A servo motor turns a robot on its fixed base through a gear pair, and its small gear is wanted, 300 a year. Zero is the shoulder of the motor's shaft. The shaft is Ø22 and ends at 37 mm, with an M6 thread in its end and a 6 mm key from 4 to 32 mm. The mating wheel has 98 teeth of module 2, lies 126 mm away and carries its teeth from 32 to 48 mm. Motor and gear go in together through a Ø66 bore whose floor is at 51 mm. Peak torque is 25 N m, speed up to 4000 rpm, in grease. The shop has no gear grinder.

With 98 teeth opposite and 126 mm between centres, 28 teeth remain. Their tips reach Ø60, 3 mm clear of the bore all round.

The steel is 42CrMo4, bought tempered. It is turned and broached, the bore is ground, and the teeth are hobbed on that bore, so they run true without tooth grinding.

The wheel lies near and past the shaft's end. A Ø40 hub therefore carries the teeth out to 31–49 mm, 1 mm wider than the wheel on each side. The Ø22 bore stops at 37.5 mm, half a millimetre past the shaft, so a washer clamps the gear and not the shaft. A Ø30 recess takes washer and screw head within the gear's length, where the floor leaves only 2 mm.

The key sees 25 / 0.011 = 2.3 kN on about 22 × 2.5 mm of hub, or 41 MPa.

The part in build123d (millimetres):

```python
"""J1 pinion."""

import math
from typing import NamedTuple
from build123d import *

KEYS = {22: (6, 28, 3.5, 2.8), 14: (5, 12, 3, 2.3), 12: (4, 10, 2.5, 1.8)}  # DIN 6885 by shaft: width, length, depth in shaft and hub
WAYS = {"+X": (1, 0, 0), "-X": (-1, 0, 0), "+Y": (0, 1, 0), "-Y": (0, -1, 0), "+Z": (0, 0, 1), "-Z": (0, 0, -1)}
ADD = Mode.ADD
CUT = Mode.SUBTRACT


def plane(way, level=0, at=(0, 0)):
    """The plane that looks along way, at that level; at gives the other two coordinates in the order x, y, z."""
    u, v = at
    origin = {"X": (level, u, v), "Y": (u, level, v), "Z": (u, v, level)}[way[1]]
    return Plane(origin, x_dir=(0, 1, 0) if way[1] == "X" else (1, 0, 0), z_dir=WAYS[way])


def polar(radius, degrees, at=(0, 0)):
    return at[0] + radius * math.cos(math.radians(degrees)), at[1] + radius * math.sin(math.radians(degrees))


def outline(on, points):
    """A closed sketch through points; a third number rounds that corner."""
    with BuildSketch(on) as sketch:
        Polygon(*[p[:2] for p in points], align=None)
        for u, v, *radius in points:
            if radius and radius[0]:
                fillet(sketch.vertices().sort_by_distance((u, v, 0))[0], radius[0])
    return sketch.sketch


def across(axis, level=0):
    """The sketch plane square to an axis, whose coordinates are the other two in the order x, y, z."""
    return {"X": Plane.YZ.offset(level), "Y": Plane.XZ.offset(-level), "Z": Plane.XY.offset(level)}[axis]


def prism(axis, points, start, end, mode=ADD, taper=0):
    """An outline drawn at start and extruded along an axis to end."""
    way = ("+" if end > start else "-") + axis
    extrude(outline(across(axis, start), points), abs(end - start), dir=WAYS[way], taper=taper, mode=mode)


def slab(axis, u0, u1, v0, v1, start, end, radius=0, mode=ADD, taper=0):
    prism(axis, [(u0, v0, radius), (u1, v0, radius), (u1, v1, radius), (u0, v1, radius)], start, end, mode, taper)


def turned(profile, axis="Z", at=(0, 0), mode=ADD):
    """Revolves corners (diameter, level, radius if any) about an axis."""
    base = plane("+" + axis, 0, at)
    half = Plane(base.origin, x_dir=base.x_dir, z_dir=-base.y_dir)
    revolve(outline(half, [(d / 2, *rest) for d, *rest in profile]), Axis(base.origin, base.z_dir), mode=mode)


def rod(d, start, end, axis="Z", at=(0, 0), mode=ADD, bore=0):
    turned([(bore, start), (d, start), (d, end), (bore, end)], axis, at, mode)


def machine(*features):
    for feature in features:
        feature.cut()


def keyway(shaft, start, end):
    """The keyway of a hub, toward +x."""
    width, _, _, depth = KEYS[shaft]
    slab("Z", 0, shaft / 2 + depth, -width / 2, width / 2, start, end, mode=CUT)


BIG_SHAFT = 22
J1_MODULE = 2
J1_PINION_TEETH = 28


def broken(profile, size=0.5):
    """A section (diameter, level) with a lead-in chamfer on every outer corner."""
    points = [Vector(d / 2, z) for d, z in profile]
    sense = sum(a.cross(b).Z for a, b in zip(points, points[1:] + points[:1]))
    section = []
    for before, corner, after in zip(points[-1:] + points, points, points[1:] + points[:1]):
        a, b = corner - before, after - corner
        sharp = corner.X > 0 and a.cross(b).Z * sense > 0 and abs(a.dot(b)) < 1e-6 and min(a.length, b.length) > 2.2 * size
        section += [corner - a.normalized() * size, corner + b.normalized() * size] if sharp else [corner]
    return [(round(2 * p.X, 3), round(p.Y, 3)) for p in section]


def spur(module, teeth, level, backlash):
    """The outline of an involute gear of 20 degrees, with a tooth toward +x."""
    pitch = module * teeth / 2
    base, tip, root = pitch * math.cos(math.radians(20)), pitch + module, pitch - 1.25 * module
    involute = lambda r: math.tan(a := math.acos(min(base / r, 1))) - a
    half = lambda r: math.degrees((math.pi * module / 2 - backlash) / (2 * pitch) + involute(pitch) - involute(r))
    low = max(base, pitch - 0.9 * module)
    foot = half(low) + math.degrees(0.22 * module / root)
    with BuildLine() as tooth:
        for side in (-1, 1):
            Line(polar(root, side * foot), polar(low, side * half(low)))
            ThreePointArc(*[polar(r, side * half(r)) for r in (low, pitch, tip)])
        Line(polar(tip, -half(tip)), polar(tip, half(tip)))
        Line(polar(root, foot), polar(root, 360 / teeth - foot))
    with BuildSketch(Plane.XY.offset(level)) as gear:
        make_face([edge.rotate(Axis.Z, 360 * k / teeth) for k in range(teeth) for edge in tooth.edges()])
    return gear.sketch


class Teeth(NamedTuple):
    module: float
    count: int
    start: float
    end: float

    def outside(self):
        return self.module * (self.count + 2)

    def backlash(self):
        return 0.02 * self.module

    def cut(self):
        with BuildPart() as gaps:
            rod(self.outside() + 2, self.start - 0.5, self.end + 0.5)
            extrude(spur(self.module, self.count, self.start - 1, self.backlash()), self.end - self.start + 2, mode=CUT)
        add(gaps.part, mode=CUT)


def lathe_piece(section, *features, key=None):
    """A revolved section with its teeth, holes and keyway."""
    with BuildPart() as piece:
        turned(section)
        machine(*features)
        if key:
            keyway(*key)
    return piece.part


J1_PINION_TEETH_CUT = Teeth(J1_MODULE, J1_PINION_TEETH, 31, 49)
J1_PINION_KEY = (BIG_SHAFT, 0, 37.5)
J1_PINION = broken([(BIG_SHAFT, 0), (40, 0), (40, 31), (J1_PINION_TEETH_CUT.outside(), 31), (J1_PINION_TEETH_CUT.outside(), 49), (30, 49), (30, 37.5), (BIG_SHAFT, 37.5)])

result = lathe_piece(J1_PINION, J1_PINION_TEETH_CUT, key=J1_PINION_KEY)
```
